- One sheet of the 60 mm long stator core of a servo motor with 7.16 N m peak torque.
- Outside: an aluminium frame with a bore of 71.00, heated and shrunk on. It must still grip when both are 80 K warm.
- A 3 mm pin in the frame reaches in to radius 34 and keeps the core from turning.
- Inside: a rotor 35 across with eight poles, up to 5,000 rpm, so 333 Hz.
- Twelve coils, one to a tooth, each of 43 turns of 0.8 wire. They are wound in place by a needle that needs a lane of 1.7. Slot paper is 0.25 thick.
- 5,000 motors a year; the price is tight.

At 120 sheets a motor this is 600,000 a year, plainly a job for a progressive die. I take 0.5 mm M400-50A. Thinner sheet would lose less at 333 Hz, but needs more strokes for the same core.

- **Outside 71.09.** The 0.09 of interference drops by 71 x 11e-6 x 80 = 0.06 when warm, so 0.03 is left.
- **Bore 36**, for an air gap of 0.5.
- **Teeth 5.2 wide** on a pitch of 9.4 at the bore. Each side of a coil gets about 52 mm² of slot, of which 43 turns fill 21.6 mm² with copper, or 42 %.
- **Slot mouths of 2** let the needle through.
- **Pin notch 3.1 wide**, with its floor at radius 33.8. It lies behind a tooth, where 2.3 mm of yoke remain; behind a slot there would be only 1.2.

The part in CadQuery (millimetres):

```python
"""Stator lamination."""

import math
import cadquery as cq

SHRINK_FIT = 0.09
SHEET = 0.5
TEETH = 12
STATOR_D = 71
STATOR_BORE = 36
TOOTH_W, SHOE_X, YOKE_X, SLOT_MOUTH, SLOT_R = 5.2, 19, 31.5, 2, 0.4
HALF_PITCH = math.tan(math.pi / TEETH)
PIN_L = 6
PIN_NOTCH_W = 3.1
PIN_NOTCH_Y = 33.8


def polar(r, angle):
    return r * math.cos(math.radians(angle)), r * math.sin(math.radians(angle))


def slot_points(inset=0.0):
    """The half of a slot that lies beside the tooth on +x, from the shoe's tip to the slot's middle line."""
    side, shoe, yoke = TOOTH_W / 2 + inset, SHOE_X + inset, YOKE_X - inset
    tip = shoe * HALF_PITCH - SLOT_MOUTH / 2 * math.hypot(1, HALF_PITCH)
    return [(shoe, tip), (shoe, side), (yoke, side), (yoke, yoke * HALF_PITCH)]


def slot_outline(inset=0.0):
    """One slot, turned so that it lies about +x, with its mouth run out into the bore."""
    c, s = polar(1, -180 / TEETH)
    half = [(STATOR_BORE / 2 - 1.5, -SLOT_MOUTH / 2), *[(x * c - y * s, x * s + y * c) for x, y in slot_points(inset)]]
    return half + [(x, -y) for x, y in half[-2::-1]]


slot = cq.Workplane("XY").polyline(slot_outline()).close().extrude(SHEET).edges("|Z").fillet(SLOT_R)
pin_notch = (
    cq.Workplane("XY")
    .box(PIN_NOTCH_W, PIN_L, SHEET, centered=(True, False, False))
    .edges("|Z")
    .fillet(SLOT_R)
    .translate((0, PIN_NOTCH_Y, 0))
)

part = (
    cq.Workplane("XY")
    .circle((STATOR_D + SHRINK_FIT) / 2)
    .circle(STATOR_BORE / 2)
    .extrude(SHEET)
)
for i in range(TEETH):
    part = part.cut(slot.rotate((0, 0, 0), (0, 0, 1), 180 / TEETH + i * 360 / TEETH))

result = part.cut(pin_notch)
```
